Suction foot for a crawling robot, two on each machine, 100 a year. At -20 kPa it must hold at least 4 N on smooth, slightly curved and dusty blades, and release and grip again every few seconds.

Heights count from the free lip. Above, it meets a flat seat 13 mm across at 5.5 mm, with a central hole 6.2 mm wide and 3 mm deep, where it is bonded. On the front foot, a 2 mm air tube comes down that hole. A porous filter disc, 3 × 1.5 mm, protects the air line.

The front foot also carries a coating sensor: a hard ring 10.4 mm across and 2.4 mm high, with feet that should stand 1 mm above the free lip. The sensor must touch the blade before any other part of the inside does. Its lead gland is 1.7 mm across, 4.2 mm off centre. The rear foot goes without the sensor, but we want one part for both.

Four newtons at 20 kPa need 200 mm². The lip is 21 mm across, 19.8 inside, which gives 308 mm² and 6.2 N, so a curved blade may cost some of it. The lip is 0.6 mm thick, in silicone of 25 Shore A, to follow the surface.

The sensor presses into a recess of 10 mm, and the filter into a seat of 2.6 mm; both are 0.2 mm tight on each side. The roof is at 3.4 mm, so the sensor's feet stand at 1 mm. Six ribs outside it end at 1.4 mm: the sensor lands first, and where there is none the ribs keep the roof off the blade.

A 1.3 mm hole grips the lead gland. On the rear foot the flat seat above covers it.

The stem is 6 × 3 mm, for bonding. The mould parts at the lip's outer edge, so no flash lies where the cup seals.

The model, in CadQuery:

```python
"""Cup. Silicone of 25 Shore A. At -20 kPa it holds 6 N, ten times the robot's weight. The ribs keep its roof off the surface.

The front one grips the coating coil in its roof; on the rear one the flat seat above shuts the hole for the coil's leads."""

import cadquery as cq

GRIP = 0.2  # by which silicone is drawn into what it grips, a side: twice what a mould strays
LEAD_IN = 0.4
LIP_D, LIP_T = 21, 0.6
CUP_NECK_D, CUP_CONE_H, CUP_H = 13, 4.4, 5.5
CUP_HOLLOW_D, CUP_HOLLOW_H, CUP_ROOF_H = 11.2, 2.6, 3.4
STEM_D, STEM_L = 6, 3
CUP_RIBS, CUP_RIB_W, CUP_RIB_L, CUP_RIB_H = 6, 1, 2.2, 1.4  # the last is their height over the lip
FILTER_D, FILTER_L = 3, 1.5
COIL_D = 10.4
COIL_LEAD_Y = 4.2
COIL_GLAND_D = 1.7
TUBE_D = 2


def gland_hole():
    return (
        cq.Workplane("XY", origin=(0, COIL_LEAD_Y, CUP_ROOF_H))
        .circle(COIL_GLAND_D / 2 - GRIP)
        .extrude(CUP_H - CUP_ROOF_H)
    )


lip, stem, bore, seat, recess = LIP_D / 2, STEM_D / 2, TUBE_D / 2 + 0.02, FILTER_D / 2 - GRIP, COIL_D / 2 - GRIP
top = CUP_H + STEM_L
cup = (
    cq.Workplane("XZ")
    .moveTo(recess, CUP_ROOF_H)
    .lineTo(recess, CUP_HOLLOW_H)
    .lineTo(CUP_HOLLOW_D / 2, CUP_HOLLOW_H)
    .lineTo(lip - LIP_T, 0)
    .lineTo(lip, 0)
    .lineTo(lip, LIP_T)
    .sagittaArc((CUP_NECK_D / 2, CUP_CONE_H), 0.3)
    .lineTo(CUP_NECK_D / 2, CUP_H)
    .lineTo(stem, CUP_H)
    .lineTo(stem, top - LEAD_IN)
    .lineTo(stem - LEAD_IN, top)
    .lineTo(bore, top)
    .lineTo(bore, CUP_ROOF_H + FILTER_L)
    .lineTo(seat, CUP_ROOF_H + FILTER_L)
    .lineTo(seat, CUP_ROOF_H)
    .close()
    .revolve(360, (0, 0, 0), (0, 1, 0))
)
ribs = (
    cq.Workplane("XY")
    .workplane(offset=CUP_RIB_H)
    .polarArray(COIL_D / 2 + GRIP + CUP_RIB_L / 2, 0, 360, CUP_RIBS)
    .slot2D(CUP_RIB_L, CUP_RIB_W)
    .extrude(CUP_HOLLOW_H - CUP_RIB_H + 0.05)
)

result = cup.union(ribs).cut(gland_hole())
```
